- The job: tie together the free ends of a rotor's uprights at the loading end, so the spin can't spread them.
- Datum: spin axis and the ring's back face.
- A wafer cassette slides through by hand; its foot corners reach 102.1 mm from the axis.
- Five uprights are welded to the back. Two bars reach radius 115 mm and a strut spans radius 106.5 to 116.5 mm; the strut's end can be shaped to suit.
- Four small rod holders are welded to the back too, between radius 99 and 116 mm.
- At 2,000 rpm it takes about half of each upright's outward pull: 475 N from each bar, 440 N from each of two guides, 190 N from the strut.
- Rinsed with deionised water, dried with nitrogen, 20 to 60 °C.
- Must swing inside 270 mm.
- Yearly need: 200.

The opening is 205 mm, which clears the cassette's corners by 0.4 mm. Around it a flat band runs out to radius 111.5 mm and takes most of the welding.

A flat 3 mm band would bend easily out of its plane. The outer edge therefore turns forward in a 60° lip, which raises the section from 3 to 8 mm deep and brings the ring to 241 mm across. The lip points away from the uprights and the cassette's path.

It is spun from 3 mm 316L, bare, so it welds to stainless uprights and needs no coating in the water. The blank already has the finished opening, which centres it on the mandrel. A lip that stops at 60° and opens outward lets the ring come off again.

The ring is still slender between its supports, so it is not a handle for the rotor.

The model, in build123d:

```python
"""Front ring."""

from math import cos, radians, sin
from build123d import *

OUTER_R = 120.5
SPUN_T = 3
SPUN_R = 3 * SPUN_T  # outside radius of the lip's bend
FLAT_R = OUTER_R - SPUN_R
OPENING_R = 102.5  # clears the cassette's foot corners
LIP_ANGLE = 60
LIP_L = SPUN_R * (1 - sin(radians(LIP_ANGLE))) / cos(radians(LIP_ANGLE))

with BuildPart() as ring:
    with BuildSketch(Plane.XZ):
        with BuildLine():
            flat = Line((OPENING_R, SPUN_T / 2), (FLAT_R, SPUN_T / 2))
            curve = JernArc(flat @ 1, flat % 1, SPUN_R - SPUN_T / 2, LIP_ANGLE)
            PolarLine(curve @ 1, LIP_L, LIP_ANGLE)
        trace(line_width=SPUN_T)
    revolve(axis=Axis.Z)

result = ring.part
```
